Between two wardrobe doors stands an upright that both lock into, held on an oak jamb behind it. From the centre line and the jamb's front face, the doors' edges are at x = ±11 mm and their outer faces 23.6 mm forward; the gaps must stay under 3 mm, and the upright covers the case's full 1,560 mm. At height 845 each lock throws a bolt, 20 mm high and 4 mm thick, to x = ±3, centred 9.6 mm forward, or 8 mm when the door is pushed home. Each side takes a 1.5 mm strike plate, 86 x 18 mm, with its bolt slot 7 mm off the middle and a 10 mm long screw near each end. A locked door may be pulled with 100 N; 150 a year.

The strip shows between the doors, so it is mahogany, 18 mm wide for 2 mm gaps and 23.6 mm deep to lie flush with their faces. The front edges are rounded to 3 mm.

Both bolts arrive at the same height, so one slot of 24 x 8 mm goes right through. It leaves 1.2 mm before and behind the bolts over their 1.6 mm of shift.

The strike recesses are 1.5 mm deep and open at the back. Two 10 mm screws driven from opposite sides would meet in 18 mm of wood. I therefore turn one plate over, so that one recess sits 7 mm high and the other 7 mm low, and the screws' axes lie 14 mm apart.

Four dowel holes, 8 mm across and 16 mm deep, help the glue to hold the strip on the jamb.

CAD program (FreeCAD, mm):

```python
"""Centre strip."""

import FreeCAD as App
import Part
from FreeCAD import Vector

LEFT, RIGHT = 1, -1  # the way in from each side
HANDS = LEFT, RIGHT
FIT = 0.2  # play round a strike plate in its recess
CASE_H = 1560
SIDE_T = 18
DOWEL_D, DOWEL_L = 8, 30
DOOR_T = 22
DOOR_OFF = 1.6
OVOLO = 3
LOCK_Z = 845
BOLT_W = 20
BOLT_T = 4
BOLT_DOWN = 8
SMALL = (2.5, 10)
PILOT_D = 1.8
THIN = 1.5
STRIKE_W, STRIKE_L, STRIKE_SHIFT = 18, 86, 7
STRIKE_SLOT = BOLT_T + 1 + DOOR_OFF  # the bolt goes in however hard the door is pushed home

STRIKE_Y = -DOOR_OFF - BOLT_DOWN
STRIKE_HOLES = [STRIKE_SHIFT + s * (STRIKE_L / 2 - 6) for s in (-1, 1)]  # the two plates' screws miss each other
STRIP_DOWELS = [(0, z) for z in (100, 700, 990, 1460)]


def recess(place, length, width, depth, radius=2):
    """A round-cornered pocket, its length along Z and its depth along X."""
    x, y, z = place
    corner = Vector(min(x, x + depth), y - width / 2, z - length / 2)
    box = Part.makeBox(abs(depth), width, length, corner)
    edges = [e for e in box.Edges if abs(e.tangentAt(e.FirstParameter).x) > 0.99]
    return box.makeFillet(radius, edges)


strip = Part.makeBox(
    SIDE_T, DOOR_OFF + DOOR_T, CASE_H, Vector(-SIDE_T / 2, -DOOR_OFF - DOOR_T, 0)
)
front_edges = [
    e
    for e in strip.Edges
    if abs(e.tangentAt(e.FirstParameter).z) > 0.99
    and e.CenterOfMass.y < -DOOR_T / 2
]
strip = strip.makeFillet(OVOLO, front_edges)

for hand in HANDS:
    face_x = -hand * SIDE_T / 2
    plate = recess(
        (face_x, STRIKE_Y + 2, LOCK_Z + hand * STRIKE_SHIFT),
        STRIKE_L + 2 * FIT,
        STRIKE_W + 4 + 2 * FIT,
        hand * THIN,
    )
    strip = strip.cut(plate)
    for z in STRIKE_HOLES:
        pilot = Part.makeCylinder(
            PILOT_D / 2,
            SMALL[1],
            Vector(face_x, STRIKE_Y, LOCK_Z + hand * z),
            Vector(hand, 0, 0),
        )
        strip = strip.cut(pilot)

# takes both bolts
strip = strip.cut(
    recess((-SIDE_T / 2, STRIKE_Y + DOOR_OFF / 2, LOCK_Z), BOLT_W + 4, STRIKE_SLOT + 1.4, SIDE_T)
)

for x, z in STRIP_DOWELS:
    dowel_hole = Part.makeCylinder(
        DOWEL_D / 2, DOWEL_L / 2 + 1, Vector(x, 0, z), Vector(0, -1, 0)
    )
    strip = strip.cut(dowel_hole)

result = strip
Part.show(result)
```
